- Upper end stop for the lift carriage of a wafer robot. 60 a year.
- Datum: centre of the upper face of the carriage's urethane pad, at the top of its stroke; x toward the guide rail, z up.
- Pad: 7 mm in x, 32 mm in y, 3 mm thick. It should meet the stop with its whole face.
- Above: flat underside of the spindle housing at z 23. Two M4 screws come down through it at (-1.5, ±7) and reach 8 mm below it.
- Load: 700 N upward when the lift motor stalls.
- Room: a fixed plate behind, from x -8.5; the rail block's grease nipple passes in front at x 5.2; a cable tie mount begins at y 19.
- Clean room air, 15 to 35 °C.

The stop only fills the space between housing and pad, and is pressed against the housing when it works. Its two screws merely hold it up. A plain block does this: 10 × 32 × 23 mm, squared from 6061-T6 flat bar.

The 23 mm height sets the end of the stroke. The 32 mm width equals the pad's, so the urethane is loaded over its whole face: 700 / (7 × 32) = 3.1 MPa, which is little for aluminium.

In depth the block is 10 mm, 3 mm more than the pad, and centred on the screws. Its front is flush with the pad's front edge and lets the grease nipple pass with 1.7 mm to spare. At the rear it stays 2 mm from the fixed plate.

The two M4 threads are 9 mm deep, for screws that reach in 8 mm. They have 3 mm of metal in front and behind.

The part in CadQuery (millimetres):

```python
"""Lift stop. A block under the spindle housing, which the pad on the carriage meets.

The origin is the centre of the block's lower face, at x -1.5 from the brief's datum; the axes are the same.
"""

import cadquery as cq

PITCH = {2: 0.4, 3: 0.5, 4: 0.7, 5: 0.8}
THREAD_DEPTH = {2: 5, 3: 7, 4: 9, 5: 10}
DRILL_POINT = 0.3
SHOULDER_Z = 210
LIFT_RANGE = (-2, 32)
CARRIAGE_Z = 79
CARRIAGE_H = 73
PAD_T, LIFT_PAD = 3, (7, 32)  # urethane of 90 Shore A: 3.1 MPa under a stalled lift
STOP_T, STOP_SCREW_Y = 10, (-7, 7)
STOP_L = SHOULDER_Z - CARRIAGE_Z - CARRIAGE_H - PAD_T - LIFT_RANGE[1]


def tap(size):
    """Blind threads, drilled three pitches deeper."""
    depth = THREAD_DEPTH[size]
    diameter = size - PITCH[size]
    drilled = depth + 3 * PITCH[size]
    return (
        cq.Workplane("XZ")
        .polyline(
            [
                (0, 0),
                (size / 2, 0),
                (size / 2, -depth),
                (diameter / 2, -depth),
                (diameter / 2, -drilled),
                (0, -drilled - DRILL_POINT * diameter),
            ]
        )
        .close()
        .revolve(360, (0, 0), (0, 1))
    )


stop = cq.Workplane("XY").box(STOP_T, LIFT_PAD[1], STOP_L, centered=(True, True, False))
for y in STOP_SCREW_Y:
    stop = stop.cut(tap(4).translate((0, y, STOP_L)))

result = stop
```
